A servo's output arm turns shaft rotation into the pull of a linkage, which users hook on at different radii up to 20 mm with wire or pins of about 1.5 mm. It fits an aluminium shaft with 25 teeth between V grooves of 90°, 5.9 mm across the tips, 5.3 mm at the roots and 3.6 mm long, is held by an M3 × 6 screw with a 5.6 mm head in a thread 6 mm deep, and must push on and come off by hand tools. Stall torque is 1.05 N m, the case's top lies 4 mm below the shaft's end, and each of the 50,000 servos a year gets one.

At 20 mm the stall torque is a pull of 52 N. An arm 2.2 mm thick that tapers from the 8.8 mm hub to a 4.6 mm tip sees its highest stress beside the hub: 52 N × 15.6 mm gives about 36 MPa. PA6-GF30 carries that, and it moulds the fine socket without cutting.

The socket is 3.2 mm deep and 0.02 mm tight across, so the arm has no play yet pushes on by hand. A 0.5 mm funnel finds the shaft. The hub leaves 1.45 mm of wall round the spline, and its lower end runs 0.8 mm above the case.

A 1.5 mm web closes the socket. The screw clamps it against the shaft's end and still has 4.5 mm in the thread. Four 1.5 mm holes at 11, 14, 17 and 20 mm let the user trade force for travel. The arm sits at the top of the hub, which keeps its underside 3.3 mm clear of the case.

CAD program (CadQuery, mm):

```python
"""Horn, the servo's output arm. z = 0 is the hub's lower end, 0.8 mm above the case's top; z runs toward the shaft's end, and the arm points to +x."""

import math
import cadquery as cq

SPLINE_TEETH = 25
SPLINE_D = 5.9
SPLINE_ROOT_D = 5.3
SPLINE_ANGLE = 90
HORN_THREAD = 3
HORN_HUB_D, HORN_SOCKET, HORN_WEB, HORN_T, HORN_TIP_D, HORN_GRIP = 8.8, 3.2, 1.5, 2.2, 4.6, 0.01  # a push fit, 0.02 tight across
HORN_HOLES, HORN_HOLE_D = (11, 14, 17, 20), 1.5


def polar(r, degrees):
    return r * math.cos(math.radians(degrees)), r * math.sin(math.radians(degrees))


def egg_tangents(r, nose_r, nose_x):
    """Where a straight flank touches a circle about the origin and a smaller one at nose_x."""
    lean = math.degrees(math.acos((r - nose_r) / nose_x))
    x, y = polar(nose_r, lean)
    return polar(r, lean), (nose_x + x, y)


def egg(d, nose_d, nose_x, z):
    """Two circles and the flanks between them."""
    (x0, y0), (x1, y1) = egg_tangents(d / 2, nose_d / 2, nose_x)
    return (
        cq.Workplane("XY", origin=(0, 0, z))
        .moveTo(x0, y0)
        .threePointArc((-d / 2, 0), (x0, -y0))
        .lineTo(x1, -y1)
        .threePointArc((nose_x + nose_d / 2, 0), (x1, y1))
        .close()
    )


def spline_socket(grip=0):
    """The outline of the socket, with the V grooves of the output spline left standing, the first on +x."""
    reach = 0.37
    half = reach * math.tan(math.radians(SPLINE_ANGLE / 2))
    return (
        cq.Sketch()
        .circle(SPLINE_D / 2 - grip)
        .parray(SPLINE_ROOT_D / 2 - grip, 0, 360, SPLINE_TEETH)
        .polygon([(0, 0), (reach, -half), (reach, half), (0, 0)], mode="s")
        .reset()
    )


height = HORN_SOCKET + HORN_WEB
hub = cq.Workplane(obj=cq.Solid.makeCone(HORN_HUB_D / 2 - 0.05, HORN_HUB_D / 2, height - HORN_T))
arm = egg(HORN_HUB_D, HORN_TIP_D, HORN_HOLES[-1], height - HORN_T).extrude(HORN_T, taper=1)
socket = cq.Workplane("XY").placeSketch(spline_socket(HORN_GRIP)).extrude(HORN_SOCKET)
lead_in = cq.Workplane(obj=cq.Solid.makeCone(SPLINE_D / 2 + 0.1, SPLINE_D / 2 - 0.4, 0.5))
screw_hole = cq.Workplane("XY").circle(HORN_THREAD / 2 + 0.1).extrude(height)
arm_holes = cq.Workplane("XY").pushPoints([(x, 0) for x in HORN_HOLES]).circle(HORN_HOLE_D / 2).extrude(height)

result = (
    hub.union(arm)
    .faces(">Z")
    .edges()
    .fillet(0.5)
    .cut(socket)
    .cut(lead_in)
    .cut(screw_hole)
    .cut(arm_holes)
)
```
